Please design the clamp that keeps a small ball bearing in an encoder's body. The bearing's outer ring is 19 mm across outside and 12 mm inside, and stands 0.2 mm proud of the body's flat face. Its inner ring, 11.5 mm across, turns at 3,000 r/min, and so does an 11 mm neck that passes out through the clamp.

Measured from the shaft axis and the body's face: M3 threads wait at 17.5 mm to the left and right. A turning flange 22 mm across starts 5 mm out, and a 44 mm glass disc 7 mm out. A sensor starts 15 mm below the axis. The ring pushes outward with up to 40 N: 9 N of spring load, the rest while the coupling is fitted. Rust or flakes would spoil the optics next to it. 3,000 a year, −15 to 80 °C.

A flat plate does this job: it bears on the proud outer ring and touches nothing that turns. Its 15 mm hole overlaps the 19 mm ring by 2 mm all round and clears the 11 mm neck by 2 mm.

The plate is 44 × 25 mm with rounded ends. Half its height, 12.5 mm, stays clear of the sensor at 15 mm. At 2.5 mm thick, its outer face lies 2.7 mm from the body, well short of the flange at 5 mm.

The weakest section is the pair of 5 mm strips beside the hole. With 20 N at each screw and a lever of about 12 mm, they see some 23 MPa. The ears stand 0.2 mm off the body, so tightening also bends the plate, and the screws' torque must be limited to 0.1 N·m, with thread lock to keep them there. Each screw then pulls with about 170 N (0.1 N·m over 0.2 × 3 mm), which at the same 12 mm lever puts some 190 MPa on the strips, just under the 205 MPa at which 304 yields. The usual 1 N·m or so for an M3 would bend the plate for good.

Stainless 304 needs no plating that could flake. Laser cutting gives the outline and all three holes without a die, and deburring removes loose edges.

CAD program (FreeCAD, mm):

```python
"""Bearing retainer. z runs outward from the face that bears on the ring, 0.2 mm off the body's face."""

import FreeCAD as App
import Part
from FreeCAD import Vector

CLEAR = {2.5: 2.9, 3: 3.4, 4: 4.5}
RETAINER_SCREWS, RETAINER, RETAINER_EAR, RETAINER_HOLE, RETAINER_THICKNESS = [(-17.5, 0), (17.5, 0)], 25, 9, 15, 2.5

width = 2 * RETAINER_SCREWS[1][0] + RETAINER_EAR
plate = Part.makeBox(width, RETAINER, RETAINER_THICKNESS, Vector(-width / 2, -RETAINER / 2, 0))
corners = [e for e in plate.Edges if e.BoundBox.ZLength > RETAINER_THICKNESS / 2]
plate = plate.makeFillet(RETAINER / 2 - 2, corners)

plate = plate.cut(Part.makeCylinder(RETAINER_HOLE / 2, RETAINER_THICKNESS))
for x, y in RETAINER_SCREWS:
    plate = plate.cut(Part.makeCylinder(CLEAR[3] / 2, RETAINER_THICKNESS, Vector(x, y, 0)))

result = plate
Part.show(result)
```
